- Fixed foot of a palletizing arm. It carries the waist reducer and houses the connectors.
- Datum: underside, on the turning axis; x to the rear, z up.
- Pedestal: M20 at (±318, ±225) and (±265, ±278); 16 mm dowels at (255, 215) and (−255, −215).
- Reducer: face at z = 165, pilot 350, twelve M16 on 300 from below, the first at 15°, 16 dowel at x = −150. Its spent grease leaves 110 from the axis, at 36°. A cable tube of 146 flange, 10 thick, is centred under it and held by three M5 on 128, the first at 0°.
- A cover at z = 172 has a 500 hole round the axis, open to the rear.
- Connector panel, 272 × 310: upright at x = 555, centred at z = 170, six M6 at y = ±122, z = 30, 170 and 310. Cables run from it to the tube.
- Stop lever: 34.75 thick with shims, on a 20 pin along x at z = 180. It crushes slugs at z = 279 with 200 kN sideways. A dog on the turning head throws it over, and sweeps past from z = 308 to 346, out to 478 from the axis. An overrun switch, M16 × 1.5, stands beside it along x, at y = 85, z = 245.
- Load: 1,700 kg and 25 kN m of tilting.
- 400 a year.

One piece has to join a bolted foot, a reducer seat and a hollow box, so I cast it in ductile iron, upside down in sand, with cores.

The foot is 720 × 640 and stands on four milled pads, so only their faces need to be flat. A drum of 485 stands under the cover's hole; its top, at z = 170, stays 2 mm below the cover. Its wall is 28 thick and its roof 40, to carry the tilting moment into the foot. The reducer's screws come up through that roof from inside.

The reducer is centred by its pilot. Its dowel stands in a slot of 16 × 18 that points to the axis, so it fixes only the angle and doesn't fight the pilot. One foot dowel has a slot for the same reason.

A hollow duct leads cables from the drum to the connector box. In the box's front, a recess 35 deep holds the lever. Behind each slug stand 39 mm of iron, as the slug's 200 kN go straight into that wall.

CAD program (build123d, mm):

```python
"""Base."""

import functools
import math
from collections import namedtuple
from build123d import *

DRAFT, LEAD_IN, PAD, WALL, BLEND = 1.5, 0.8, 3, 12, 8
SLIP = 0.03
DOWEL_D, DOWEL_IN, SLOT_PLAY = 16, 20, 2  # a dowel, how deep it is pressed in
PITCH = {3: 0.5, 4: 0.7, 5: 0.8, 6: 1, 8: 1.25, 10: 1.5, 12: 1.75, 16: 2, 20: 2.5, 24: 3}
CLEAR = {3: 3.4, 4: 4.5, 5: 5.5, 6: 6.6, 8: 9, 10: 11, 12: 13.5, 16: 17.5, 20: 22}
TAP_DRILL = {3: 2.5, 4: 3.3, 5: 4.2, 6: 5, 8: 6.8, 10: 8.5, 12: 10.2, 16: 14, 20: 17.5, 24: 21}
CAP_HEAD = {3: (5.5, 2.5), 4: (7, 3), 5: (8.5, 4), 6: (10, 5), 8: (13, 6), 10: (16, 8), 12: (18, 10), 16: (24, 14), 20: (30, 17)}  # ISO 4762: head, key
X, Y, Z = Vector(1, 0, 0), Vector(0, 1, 0), Vector(0, 0, 1)
END = Plane(origin=(0, 0, 0), x_dir=Y, z_dir=X)  # the base seen along x: sketch y, z
Seat = namedtuple("Seat", "at pad steps through hole leads", defaults=((), False, 0, {}))  # machined face of diameter pad, its bores (d, depth), the cast hole behind them, and {d: chamfer} for bores that lie deep or have no pad
Lead = namedtuple("Lead", "wide angle")
PILOT_LEAD = Lead(LEAD_IN, 45)
Holes = namedtuple("Holes", "at spots kind size depth sunk fine passage mouth", defaults=(0, 0, 0, 0))  # kind: tap, clear, ream, or stop (reamed down to the drill's cone); sunk: depth of the counterbore; fine: a fine pitch; passage: how far the tap drill goes on; mouth: the countersink of a hole that stays open
Slot = namedtuple("Slot", "at depth", defaults=(DOWEL_IN + 2,))  # for a dowel that only clocks a piece; it lies along x, toward the pilot or the other dowel


def polar(r, angle):
    return r * math.cos(math.radians(angle)), r * math.sin(math.radians(angle))


def circle_of(d, count, first=0):
    return [polar(d / 2, first + 360 * k / count) for k in range(count)]


def four(x, y):
    return [(x, y), (-x, y), (-x, -y), (x, -y)]


def oblong(x0, x1, y0, y1, r=0):
    return [(x0, y0, r), (x1, y0, r), (x1, y1, r), (x0, y1, r)]


def facing(at, out=Z):
    """A frame on a face, with z pointing out of the metal."""
    return Location(Plane(origin=at, x_dir=Y if abs(out.X) > 0.1 else X, z_dir=out))


def down(frame, depth):
    return frame * Pos(0, 0, -depth)


def outline(corners):
    """A face through corners (x, y) or (x, y, radius)."""
    points = [Vector(c[0], c[1]) for c in corners]
    if sum(a.cross(b).Z for a, b in zip(points, points[1:] + points[:1])) < 0:
        return outline(corners[::-1])
    bends = []
    for k, (p, corner) in enumerate(zip(points, corners)):
        r = corner[2] if len(corner) > 2 else 0
        back, on = (points[k - 1] - p).normalized(), (points[(k + 1) % len(points)] - p).normalized()
        half = math.acos(max(-1, back.dot(on))) / 2
        bends.append([p + back * (r / math.tan(half)), p + (back + on).normalized() * (r / math.sin(half) - r), p + on * (r / math.tan(half))] if r else [p])
    edges = []
    for bend, after in zip(bends, bends[1:] + bends[:1]):
        edges += [Edge.make_three_point_arc(*bend)] if len(bend) > 1 else []
        edges += [Edge.make_line(bend[-1], after[0])] if (bend[-1] - after[0]).length > 1e-6 else []
    return Face(Wire(edges))


def block(corners, z0, z1, edge=0, on=Plane.XY):
    """An outline extruded from z0 to z1, with both rims rounded."""
    with BuildPart() as part:
        extrude(Pos(0, 0, z0) * outline(corners), z1 - z0)
        if edge:
            fillet(part.faces().filter_by(Plane.XY).edges(), edge)
    return on * part.part.solid()


def slab(corners, z0, parting, z1, edge=0):
    """A cast plate, with draft both ways from the parting."""
    halves = []
    for high in (z1 - parting, parting - z0):
        with BuildPart() as half:
            extrude(outline(corners), high, taper=DRAFT)
            if edge:
                fillet(half.faces().sort_by(Axis.Z)[-1].edges(), edge)
        halves.append(half.part.solid())
    return Pos(0, 0, parting) * halves[0].fuse(halves[1].mirror(Plane.XY))


def turned(profile, at=Location()):
    """A profile of (radius, z) or (radius, z, fillet) revolved about z."""
    with BuildPart() as part:
        revolve(Plane.XZ * outline(profile), Axis.Z)
    return at * part.part.solid()


def drum(d, z0, z1, at=Location(), edge=0, bore=0):
    return turned([(bore / 2, z0), (d / 2, z0, edge), (d / 2, z1, edge), (bore / 2, z1)], at)


def boss(d, z0, parting, z1, at=(0, 0), edge=0):
    """A cast eye, d across at its longer end, with draft both ways from the parting."""
    slope = math.tan(math.radians(DRAFT))
    widest = d / 2 + slope * max(z1 - parting, parting - z0)
    return turned([(0, z0), (widest - slope * (parting - z0), z0, edge), (widest, parting), (widest - slope * (z1 - parting), z1, edge), (0, z1)], Pos(*at))


def pads(*seats):
    """The raised faces that are machined."""
    return [turned([(0, -PAD - 2), (s.pad / 2 + 0.2, -PAD - 2), (s.pad / 2, 0), (0, 0)], s.at) for s in seats if s.pad]


def lead_ins(seat):
    """(d, depth of its mouth, chamfer) for each bore of a seat that is chamfered."""
    above = [(math.inf, 0), *seat.steps]
    return [(d, mouth, seat.leads.get(d, PILOT_LEAD)) for (wider, mouth), (d, _) in zip(above, seat.steps) if d in seat.leads or seat.pad and mouth < 45 and wider - d > 20]


def bore_profile(seat):
    profile, mouth, leads = [(0, 0)], 0, {d: lead for d, _, lead in lead_ins(seat)}
    for d, depth in seat.steps:
        lead = leads.get(d)
        profile += [(d / 2 + lead.wide, -mouth), (d / 2, -mouth - lead.wide / math.tan(math.radians(lead.angle)))] if lead else [(d / 2, -mouth)]
        profile.append((d / 2, -depth))
        mouth = depth
    return profile + [(0, -mouth)]


def bores(*seats):
    return [turned(bore_profile(seat), seat.at) for seat in seats if seat.steps]


def drill_of(holes):
    """The drill's diameter, and the depth of its full diameter."""
    if holes.kind == "tap":
        return holes.size - holes.fine if holes.fine else TAP_DRILL[holes.size], max(holes.passage, holes.depth + 3 * PITCH[holes.size])
    return (CLEAR[holes.size], holes.depth) if holes.kind == "clear" else (math.ceil(2 * holes.size - 1) / 2 if holes.size > 13 else round(holes.size - 0.2, 1), holes.depth + 2)


def counterbore_of(holes):
    return CAP_HEAD[holes.size][0] + (1.5 if holes.size < 16 else 8)


def spots(holes, depth=0):
    return [holes.at * Pos(x, y, -depth) for x, y in holes.spots]


def drilled(*patterns):
    cuts = []
    for holes in patterns:
        d, deep = drill_of(holes)
        profile = [(0, -deep - 0.3 * d), (d / 2, -deep)]
        if holes.kind == "stop":
            profile = [(0, -holes.depth - 0.3 * d), (d / 2, -holes.depth), (holes.size / 2, -holes.depth)]
        elif holes.kind != "clear":
            profile += [(d / 2, -holes.depth), (holes.size / 2, -holes.depth)]
        if holes.sunk:
            profile += [(profile[-1][0], -holes.sunk), (counterbore_of(holes) / 2, -holes.sunk)]
        r = profile[-1][0]
        profile += [(r, r - holes.mouth / 2), (holes.mouth / 2, 0)] if holes.mouth else [(r, 0)]
        cut = turned(profile + [(0, 0)])
        cuts += [at * cut for at in spots(holes)]
    return cuts


def slotted(slot):
    with BuildPart() as part:
        with BuildSketch():
            SlotOverall(DOWEL_D + SLOT_PLAY, DOWEL_D)
        extrude(amount=-slot.depth)
        with BuildSketch():
            SlotOverall(DOWEL_D + SLOT_PLAY + 2 * LEAD_IN, DOWEL_D + 2 * LEAD_IN)
        extrude(amount=-LEAD_IN, taper=45)
    return slot.at * part.part.solid()


def tooling(places, z0, z1):
    """Reamed holes by which fitted shoulder screws locate a casting on its fixtures"""
    return Holes(facing((0, 0, z0), Z * math.copysign(1, z0 - z1)), [(x, y * math.copysign(1, z0 - z1)) for x, y in places], "ream", 8, abs(z0 - z1))


def zero_hole(at, out, deep):
    """One of the two holes that gauge pins bring in line when an axis stands at zero"""
    return Holes(facing(at, out), [(0, 0)], "stop", 8, deep)


def earth_tap(at, out):
    """For the lug of a casting's own earth wire"""
    return Holes(facing(at, out), [(0, 0)], "tap", 6, 12)


BASE_X, BASE_Y, BASE_T, FOOT_H = 360, 320, 38, 4
DRUM_D, DRUM_H, DRUM_ROOF = 485, 165, 125
BOX_X0, BOX_X1, BOX_Y, BOX_H = 448, 555, 140, 330
WAIST_PILOT = 146
TUBE_FLANGE = 10
TUBE_SPOTS = circle_of(128, 3)
CARRIER_D, CARRIER_SUNK, CARRIER_FACE = 350, 5, facing((0, 0, DRUM_H))  # the waist reducer stands in a pilot, on one axis with the tube's, and a dowel clocks it
BASE_TOP = Seat(down(CARRIER_FACE, -CARRIER_SUNK), 380, [(CARRIER_D, CARRIER_SUNK), (WAIST_PILOT, CARRIER_SUNK + TUBE_FLANGE)], hole=100)
WAIST_DOWEL_AT = (-150, 0)
WAIST_SLOT = Slot(CARRIER_FACE * Pos(*WAIST_DOWEL_AT))
BASE_FEET = [Seat(facing((x, y, 0), -Z), 130) for x, y in four(288, 248)]
BASE_SEATS = [BASE_TOP, *BASE_FEET]
BASE_BOLTS = Holes(facing((0, 0, BASE_T)), four(318, 225) + four(265, 278), "clear", 20, BASE_T + 4, 2)
BASE_DOWELS = four(255, 215)[::2]  # the first locates the base on its pedestal, the second stands in a slot
BASE_DOWEL = Holes(facing((0, 0, BASE_T)), BASE_DOWELS[:1], "ream", DOWEL_D, BASE_T + 5)
BASE_SLOT = Slot(Location(Plane(origin=BASE_DOWELS[1], x_dir=BASE_DOWELS[0], z_dir=-Z)), 28)
CARRIER_BOLTS = Holes(facing((0, 0, DRUM_ROOF), -Z), circle_of(300, 12, 15), "clear", 16, 44, 2)
PANEL_AT, PANEL_SPOTS = facing((BOX_X1, 0, 170), X), four(122, 140) + [(122, 0), (-122, 0)]
PANEL_TAPS = Holes(PANEL_AT, PANEL_SPOTS, "tap", 6, 15)
BASE_TOOLING = tooling(four(325, 165) + four(195, 280), BASE_T, 0)
RECESS_X, RECESS_Y, RECESS_TOP, BOX_WALL, STOP_EAR_T = 483, 101, 304, 14, 20
LEVER_Z = 180
LEVER_PIN = 20
LEVER_X = (BOX_X0 + RECESS_X) / 2
ROOM_X = RECESS_X + BOX_WALL
SLUG_Z = 279
LEVER_PIN_HOLE = Holes(facing((ROOM_X, 0, LEVER_Z), X), [(0, 0)], "ream", LEVER_PIN - SLIP, ROOM_X - BOX_X0 + STOP_EAR_T + 1)
SLUG_HOLES = [Holes(facing((LEVER_X, side * BOX_Y, SLUG_Z), Y * side), [(0, 0)], "clear", 6, BOX_Y - RECESS_Y + 1) for side in (1, -1)]
BASE_EARTH = earth_tap((ROOM_X + 6, 50, 190), X)
DRAIN_ANGLE, DRAIN_R, DRAIN_Z = 36, 110, 143  # spent grease leaves under the waist reducer
DRAIN_TAP = Holes(Rot(0, 0, DRAIN_ANGLE) * facing((DRUM_D / 2 + 1, 0, DRAIN_Z), X), [(0, 0)], "tap", 20, 16, fine=1.5, passage=DRUM_D / 2 - DRAIN_R + 6)
DRAIN_HOLE = Holes(CARRIER_FACE, [polar(DRAIN_R, DRAIN_ANGLE)], "clear", 12, DRUM_H - DRAIN_Z)
ZERO_R, ZERO_ANGLE, DUCT_H, SWITCH_Y = 347, -7.5, 152, 85
SWITCH_TAP = Holes(facing((ROOM_X, SWITCH_Y, 245), X), [(0, 0)], "tap", 16, 18, fine=1.5)
BASE_HOLES = [BASE_BOLTS, BASE_DOWEL, CARRIER_BOLTS, PANEL_TAPS, BASE_EARTH, Holes(down(CARRIER_FACE, TUBE_FLANGE), TUBE_SPOTS, "tap", 5, 14), DRAIN_TAP, DRAIN_HOLE, SWITCH_TAP,
              LEVER_PIN_HOLE, *SLUG_HOLES, zero_hole((*polar(ZERO_R, ZERO_ANGLE), DUCT_H), Z, 10)]
DOME_X0, DOME_X1, DOME_Y, DOME_TOP = RECESS_X + 10, BOX_X1 - 12, 110, BOX_H + 36
BAR_D, CLEAT_D, BASE_BAR = 16, 18, (330, 50)  # cast bars, with cleats that the harness is tied to


def cleat(at, along):
    return drum(CLEAT_D, -34, 34, facing(at, along), 3)


@functools.cache
def base_skin():
    quarter = [(BASE_X - 45, 110, 80), (BASE_X, 170, 30), (BASE_X, BASE_Y, 35), (205, BASE_Y, 30), (140, BASE_Y - 35, 80)]
    half = quarter + [(-x, y, r) for x, y, r in quarter[::-1]]
    with BuildPart() as part:
        add(slab(half + [(-x, -y, r) for x, y, r in half], FOOT_H, 10, BASE_T, 3))
        add(turned([(0, 20), (DRUM_D / 2 + 28, 20), (DRUM_D / 2 + 27, BASE_T + 4, 3), (DRUM_D / 2 + 3, BASE_T + 5, 16), (DRUM_D / 2, DRUM_H - PAD, 6), (0, DRUM_H - PAD)]))
        fillet(part.edges(Select.NEW), BLEND)
        add(slab(oblong(150, BOX_X0 + 20, -112, 112, 20), 5, 18, DUCT_H, 10))  # cable duct
        fillet(part.edges(Select.NEW), BLEND)
        add(block(oblong(-BOX_Y, BOX_Y, 6, BOX_H, 12), BOX_X0, BOX_X1, on=END))  # connector box
        fillet(part.edges(Select.NEW), BLEND / 2)
        add(block(oblong(DOME_X0, DOME_X1, -DOME_Y, DOME_Y, 10), BOX_H - 20, DOME_TOP, 5))  # dome over the battery board
        fillet(part.edges(Select.NEW), BLEND)
        add(block([(-56, DUCT_H - 10), (56, DUCT_H - 10), (0, LEVER_Z + 50, 26)], BOX_X0 - STOP_EAR_T, BOX_X0 + 8, 3, END))  # ear of the stop lever
        add(boss(BASE_TOP.pad + 6, DRUM_H - 20, DRUM_H - 10, DRUM_H + CARRIER_SUNK - PAD, edge=2))
        add(pads(*BASE_SEATS))
    return part.part


@functools.cache
def base_rooms():
    with BuildPart() as room:
        add(drum(DRUM_D - 56, -30, DRUM_ROOF, edge=14))
        add(block(oblong(168, ROOM_X + 26, -92, 92, 16), 22, 132, 12))
        add(block(oblong(-108, 108, 40, 302, 14), ROOM_X, BOX_X1 + 40, 8, END))
        add(block(oblong(-116, 116, 34, 126, 14), BOX_X0 + BOX_WALL, ROOM_X + 20, 8, END))
        add(block(oblong(DOME_X0 + BOX_WALL, DOME_X1 - WALL, 18 - DOME_Y, DOME_Y - 18, 8), 280, DOME_TOP - BOX_WALL, 6))  # the dome is cored out
        add(drum(BASE_TOP.hole, 100, DRUM_H))
        add(drum(BAR_D, -110, 110, facing((BASE_BAR[0], 0, BASE_BAR[1]), Y)), mode=Mode.SUBTRACT)
        add([cleat((BASE_BAR[0], 0, BASE_BAR[1]), X), drum(22, -12, 0, BASE_EARTH.at, 2)], mode=Mode.SUBTRACT)
    half = [(RECESS_Y, DUCT_H - 2, 36), (RECESS_Y, RECESS_TOP, 3), (BOX_Y + 10, RECESS_TOP, 0), (BOX_Y + 10, BOX_H + 10, 0)]
    return [room.part, block(half + [(-y, z, r) for y, z, r in half[::-1]], BOX_X0, RECESS_X, on=END)]  # the last: the lever's recess, and the dog's way over it


skin = base_skin()
rooms = [*base_rooms(), slotted(BASE_SLOT), slotted(WAIST_SLOT)]
seats = BASE_SEATS
holes = [*BASE_HOLES, BASE_TOOLING]

with BuildPart() as part:
    add(skin)
    for room in rooms:
        add(room, mode=Mode.SUBTRACT)
    for cuts in (bores(*seats), drilled(*holes)):
        if cuts:
            add(cuts, mode=Mode.SUBTRACT)

result = part.part
```
